A small mains transformer needs the three-legged half of its iron core. The core is laid up from twelve packs, turned end for end in alternation, each closed by a straight bar: 24,000 packs a year.

The datum is the coil's centre, with x along the coil's axis. The bobbin is 26.6 mm long, its square bore is 18.3 mm at the narrowest, and its cheeks are 35.2 mm across. Four M3 screws run through the stack at x = ±18, y = ±22.5 mm, and each must hold both halves of the core.

The primary has 1,300 turns at 60 Hz and sees up to 140 V. Keep the flux density below 1.4 T. The air is damp.

The bore takes an 18 mm tongue and an 18 mm stack. At 140 V that gives 140 / (4.44 x 60 x 1,300 x 324e-6 x 0.95) = 1.31 T, inside the limit.

Twelve packs in 18 mm make each 1.5 mm thick: three stamped laminations of 0.5 mm M400-50A, interlocked and varnished. Thin sheet keeps eddy losses down, and handling threes saves laying 36 single sheets.

The outer legs and the back are 9 mm wide, half the tongue, because each carries half its flux. The windows are 27 mm long and 9 mm wide. They clear the bobbin by 0.2 mm at each end and its cheeks by 0.4 mm at each side. These are the standard EI 54 proportions: two E shapes stamped face to face yield two closing bars from their windows, so little steel is lost.

Two 3.4 mm holes sit in the back's corners. When the packs alternate, every screw passes through E and bar in turn.

The part in FreeCAD (millimetres):

```python
"""Core E."""

import FreeCAD as App
import Part
from FreeCAD import Vector

M3_CLEAR = 3.4
CORE = 54
LAMINATION = 0.5
TONGUE, LIMB, WINDOW_L = CORE / 3, CORE / 6, CORE / 2
PACK = 3 * LAMINATION  # interleaved three by three, so that each butt is bridged and each screw holds E and I
CORE_HOLES = [(i * (WINDOW_L + LIMB) / 2, j * (CORE - LIMB) / 2) for i in (-1, 1) for j in (-1, 1)]


def span(x0, y0, x1, y1):
    """A rectangle between two corners."""
    points = [Vector(x0, y0), Vector(x1, y0), Vector(x1, y1), Vector(x0, y1), Vector(x0, y0)]
    return Part.Face(Part.makePolygon(points))


x0 = -WINDOW_L / 2 - LIMB
x1 = WINDOW_L / 2

core = span(x0, -CORE / 2, x1, CORE / 2).extrude(Vector(0, 0, PACK))
for y in (-(TONGUE + LIMB) / 2, (TONGUE + LIMB) / 2):
    window = span(-WINDOW_L / 2, y - LIMB / 2, x1, y + LIMB / 2)
    core = core.cut(window.extrude(Vector(0, 0, PACK)))
for x, y in CORE_HOLES:
    core = core.cut(Part.makeCylinder(M3_CLEAR / 2, PACK, Vector(x, y, 0)))

result = core.removeSplitter()
Part.show(result)
```
